This seal keeps water out of a floating toy's hull, between a moulded tub and the thin plastic deck screwed down on it. It lies in a groove 2.1 mm wide and 1.2 mm deep in the tub's rim; the groove's middle line is a rectangle of 64.4 x 205.3 mm with corners of 4 mm radius. The deck closes flat on the rim at its screws, which stand 38 mm apart along the sides, but may lift by 0.16 mm between them, and the joint must hold out fresh, chlorinated or salt water at 1 m depth for 30 minutes; 100,000 are needed a year.

The deck is thin and its screws are far apart, so the seal must be soft and still press where the deck lifts. I choose silicone of 40 Shore A and a round cord of 1.6 mm. At the screws it is squeezed by 0.4 mm, a quarter. Where the deck lifts by 0.16 mm, 0.24 mm remains, or 15%.

The cord's section is 2.0 mm² and the groove's 2.5 mm², so it fills 80% and the rubber has somewhere to go. A groove filled completely could hold the deck off the rim.

Cut cord would leave a glued joint, which is the likeliest leak. I have it pressed in a mould as an endless loop, already in the groove's shape with its 4 mm corners, so it lies down without twisting. The mould parts at mid-height. The flash then sits at the sides of the cord, away from the top and bottom that seal.

The part in CadQuery (millimetres):

```python
"""Hull gasket. Drawn at its free size; the deck squeezes it by a quarter at the screws, and by 15% or more between them."""

import cadquery as cq

SEAL_HALF = 32.2
SEAL_FRONT = -15.2
SEAL_REAR = 190.1
SEAL_R = 4
CORD = 1.6


def seal_line():
    return (
        cq.Workplane("XY")
        .moveTo(-SEAL_HALF + SEAL_R, SEAL_FRONT)
        .lineTo(SEAL_HALF - SEAL_R, SEAL_FRONT)
        .tangentArcPoint((SEAL_R, SEAL_R))
        .lineTo(SEAL_HALF, SEAL_REAR - SEAL_R)
        .tangentArcPoint((-SEAL_R, SEAL_R))
        .lineTo(-SEAL_HALF + SEAL_R, SEAL_REAR)
        .tangentArcPoint((-SEAL_R, -SEAL_R))
        .lineTo(-SEAL_HALF, SEAL_FRONT + SEAL_R)
        .tangentArcPoint((SEAL_R, -SEAL_R))
        .close()
    )


gasket = (
    cq.Workplane("YZ", origin=(-SEAL_HALF + SEAL_R, SEAL_FRONT, 0))
    .circle(CORD / 2)
    .sweep(seal_line())
)

result = gasket
```
